This can holds the motor of a spinning-disc sprayer, cools it and leads liquid onto the disc below. We build 100,000 a year.

Datum: the motor's mounting face, z up, shaft down the axis.
- Motor: 36 mm across, 28 high, with a lead plug above it. Two M3 screws from below at y = ±9.5. Shaft 6 mm.
- Lid: rim 46 mm across, seated at z = 52. It enters a bore with a 41.4 mm spigot and takes a 2.9 mm screw from each side, along y, at z = 46.
- Hose elbow: M10 × 1 stud, 8 long, with a face seal under a 14 mm shoulder. It enters along x with its axis at z = -5 and its seal face at x = 33.
- Disc: an opening 26 mm across at z = -13.5, round a 9 mm hub. The liquid must fall between them, up to 8 L/min. The disc is 72 mm across; beyond 33 mm across its top lies at z = -15.8 or lower.

The motor gives off 20 W. Air blows down past the can; spray is everywhere.

Heat and liquid both have to pass through this piece. A plastic can would keep the 20 W in, so it is die-cast in A380, and the motor stands directly on the 3.5 mm floor.

The can is at most 48 mm across and tapers upward so that it leaves the die. Its bore of about 41 mm takes motor and lid, and its height leaves 24 mm above the motor for the plug.

The feed is cast into the floor as a rib that grows to a 16 mm boss, wide enough for the elbow's seal. A side core forms the channel; the M10 × 1 port and the lid's screw holes are finished afterwards. A filling 10 mm wide joins the rib to the floor. Beside the boss it would leave an undercut of up to 0.2 mm on each side, between z = -5 and z = -3.5, which would hold the casting in the die; so from x = 15.5 to the skirt the filling is 16.4 mm wide. The channel narrows to 4.5 mm only at its blind end, past the outlet. All the liquid leaves through the 4.6 mm outlet, where 8 L/min runs at 8.0 m/s: that takes 0.32 bar, and the square turn into it nearly 0.3 bar more, so about 0.6 bar in all.

The outlet is 4.6 mm across, 9 mm from the axis. The jet thus passes the hub by 2.2 mm and the edge of the disc's opening by 1.7 mm. The shaft has 0.5 mm all round in the floor.

The part in FreeCAD (millimetres):

```python
"""Atomizer housing. The motor's mounting face, the brief's z = 0, lies at z = -369 here."""

import math
import FreeCAD as App
import Part
from FreeCAD import Vector

X, Y, Z = Vector(1, 0, 0), Vector(0, 1, 0), Vector(0, 0, 1)
SIDES = (1, -1)  # toward +y, toward -y
PITCH = {3: 0.5, 4: 0.7, 5: 0.8, 6: 1.0, 8: 1.25, 10: 1.0, 33: 1.5}  # ISO 261 coarse; M10 and M33 are fine
CLEAR = {3: 3.4, 4: 4.5, 5: 5.5, 6: 6.6, 8: 9}  # ISO 273 medium
ATOMIZER_TOP = -314
ATOMIZER_D = 48
ATOMIZER_FLOOR = -370
FEED_Z = -374


def tan(degrees):
    return math.tan(math.radians(degrees))


def prism(x0, x1, width, z0, z1, taper):
    """A block centred on y = 0 from z0 up to z1, narrowing by the taper on its way."""
    y, inset = width / 2, (z1 - z0) * tan(taper)
    wedge = Part.makeWedge(x0, z0, -y, -y + inset, x0 + inset,
                           x1, z1, y, y - inset, x1 - inset)
    return wedge.rotated(Vector(0, 0, 0), X, 90)


def turned(profile, at=Vector(0, 0, 0), along=Z):
    """A profile of (radius, z) revolved about Z, then set at a point along a direction."""
    points = [Vector(radius, 0, z) for radius, z in profile]
    face = Part.Face(Part.makePolygon(points + points[:1]))
    solid = face.revolve(Vector(0, 0, 0), Z, 360)
    solid.Placement = App.Placement(at, App.Rotation(Z, along))
    return solid


def rod(at, along, d, length):
    return Part.makeCylinder(d / 2, length, at, along)


def drilled(at, along, d, depth, thread=0):
    """What the drill and tap take away. thread: the tapped length"""
    r = (d - PITCH[d]) / 2 if 0 < thread < depth else d / 2
    step = [(d / 2, thread), (r, thread)] if r < d / 2 else []
    return turned([(0, -1), (d / 2, -1), *step, (r, depth), (0, depth + 0.6 * r)], at, along)


LID_SCREWS = [dict(at=Vector(0, side * (ATOMIZER_D / 2 - 0.88), ATOMIZER_TOP - 9),
                   along=Vector(0, -side, 0), d=3.2, depth=3) for side in SIDES]
ATOMIZER_SCREWS = [(0, -9.5), (0, 9.5)]
ATOMIZER_SHAFT_D = 6  # its shoulder takes the pull of the discs' screw
FEED_END = 33
FEED_BOSS_D = 16
FEED_STUD = 8
FEED_HOLE = dict(at=Vector(FEED_END, 0, FEED_Z), along=Vector(-1, 0, 0),
                 d=10, depth=FEED_STUD + 3, thread=FEED_STUD + 1)
FEED_AXIS = (Vector(0, 0, FEED_Z), X)


def feed_core():
    step = FEED_END - FEED_HOLE["depth"]
    return turned([(0, 6), (2.25, 6), (2.9, step - 1), (3.8, step - 0.5), (4.3, FEED_END), (0, FEED_END)], *FEED_AXIS)


def gate_flats(x, z):
    """Taken off a round rim on its -x side where its gate is trimmed."""
    up, down, out = 60, 10, x + 10
    points = [
        Vector(-x, -30, z),
        Vector(-x + up * tan(0.6), -30, z + up),
        Vector(-out, -30, z + up),
        Vector(-out, -30, z - down),
        Vector(-x + down * tan(0.6), -30, z - down),
    ]
    return Part.Face(Part.makePolygon(points + points[:1])).extrude(Vector(0, 60, 0))


cast = False

r, port, top = ATOMIZER_D / 2, FEED_BOSS_D / 2, ATOMIZER_TOP - 3

housing = turned([(0, FEED_Z + 1.5), (r - 2.5, FEED_Z + 1.5), (r - 2.2, FEED_Z - 7), (r - 0.3, FEED_Z - 7), (r, FEED_Z), (r - 1, top), (0, top)])
housing = housing.multiFuse([
    turned([(0, 4.5), (4.8, 4.5), (4.8, 16), (port, 19), (port, FEED_END), (0, FEED_END)], *FEED_AXIS),
    prism(4.3, r - 1, 10, FEED_Z, FEED_Z + 1.5, -2),
    prism(15.5, r - 2, 2 * (port + 0.2), FEED_Z, FEED_Z + 1.5, -2),
]).removeSplitter()  # rib and boss are filled up to the floor, so that no undercut holds them in the die
housing = housing.cut(turned([(0, ATOMIZER_FLOOR + 1), (20.3, ATOMIZER_FLOOR + 1), (20.8, top), (0, top)]))
housing = housing.cut(feed_core())
housing = housing.cut(gate_flats(r - 0.3, FEED_Z))
housing = housing.cut(rod(Vector(9, 0, FEED_Z), Vector(0, 0, -1), 4.6, 6))  # outlet over the disc
housing = housing.cut(rod(Vector(0, 0, FEED_Z - 6), Z, ATOMIZER_SHAFT_D + 1, 12))
for x, y in ATOMIZER_SCREWS:
    housing = housing.cut(rod(Vector(x, y, FEED_Z), Z, CLEAR[3], 6))
if not cast:
    for hole in [FEED_HOLE, *LID_SCREWS]:
        housing = housing.cut(drilled(**hole))

result = housing.removeSplitter()
Part.show(result)
```
